Design the shaft of a small outrunner motor that hangs under a drone's arm with its propeller below. Heights are in mm above the rotor bell's lower face.

- Bell: 7.00 bore from 0 to 8, to be fixed to the shaft for good.
- Two ball bearings, 8 bore and 5 wide, at 8 to 13 and 20 to 25, with a loose spacer between their inner rings. The bell's boss carries the lower ring.
- Propeller hub: 7 bore, 6 thick, against the bell's lower face. The shaft centres it; its screws go into the bell.
- An electronic unit closes the space at 28.

The rotor must not drop out when it hangs still. Thrust is 50 N upward and may act 40 mm off the axis. Drive torque goes from bell to hub directly. Speed reaches 4,500 rpm, in spray. Yearly need: 400.

No drive torque passes through the shaft, so fits and bending decide it. Thrust off the axis gives 50 N x 40 mm = 2 N m. At the neck in the top of the bell, 7.03 mm across, that is 59 MPa, which hardened steel carries easily.

The material is 420 stainless, which resists spray and can be hardened. It is turned with grinding stock, hardened to 48 HRC, ground on the journal and the press seat, and passivated.

The press seat of 7.03 mm holds the bell with 0.03 mm of interference. Below it the shaft drops to 6.94 mm, which leads it into the bore and stands out 4 mm to centre the propeller hub. Above it the 7.99 mm journal slides into both bearings, and its shoulder stops on the bell's boss.

A groove 7.6 mm across and 0.9 mm wide, at 25.2 mm, takes a standard circlip over the upper bearing; the hanging rotor's weight rests on that. The shaft ends at 27.3 mm, 0.7 mm under the electronics.

The part in FreeCAD (millimetres):

```python
"""Motor shaft. z counts from the arm's axis, 50 above the bell's lower face."""

from math import hypot
import FreeCAD as App
import Part
from FreeCAD import Vector

MOTOR_TOP = -22
SHAFT_D = 8
BEARING_W = 5
UPPER_BEARING = -30
HUB_END = -42
JOURNAL = SHAFT_D - 0.01
CIRCLIP_Z, CIRCLIP_GROOVE, CIRCLIP_SLOT = UPPER_BEARING + BEARING_W + 0.2, 7.6, 0.9  # DIN 471
BELL_FACE = -50
BELL_BORE = 7
SHAFT_END, SHAFT_TOP = BELL_FACE - 4, MOTOR_TOP - 0.7
SHAFT_SECTION = [(0, SHAFT_END), (BELL_BORE / 2 - 0.03, SHAFT_END, 0.5), (BELL_BORE / 2 - 0.03, BELL_FACE + 0.5),
                 (BELL_BORE / 2 + 0.015, BELL_FACE + 1), (BELL_BORE / 2 + 0.015, HUB_END), (JOURNAL / 2, HUB_END),
                 (JOURNAL / 2, CIRCLIP_Z), (CIRCLIP_GROOVE / 2, CIRCLIP_Z), (CIRCLIP_GROOVE / 2, CIRCLIP_Z + CIRCLIP_SLOT),
                 (JOURNAL / 2, CIRCLIP_Z + CIRCLIP_SLOT), (JOURNAL / 2, SHAFT_TOP, 0.4), (0, SHAFT_TOP)]


def chamfered(section):
    """The corners of a half section; a third number at a corner is its chamfer."""
    corners = []
    for before, (r, z, *size), after in zip(section[-1:] + section[:-1], section, section[1:] + section[:1]):
        for other in (before, after) if size else ():
            share = size[0] / hypot(other[0] - r, other[1] - z)
            corners.append((r + (other[0] - r) * share, z + (other[1] - z) * share))
        if not size:
            corners.append((r, z))
    return corners


def half_section(section):
    points = [Vector(r, 0, z) for r, z in chamfered(section)]
    return Part.Face(Part.makePolygon(points + points[:1]))


result = half_section(SHAFT_SECTION).revolve(Vector(0, 0, 0), Vector(0, 0, 1), 360)
Part.show(result)
```
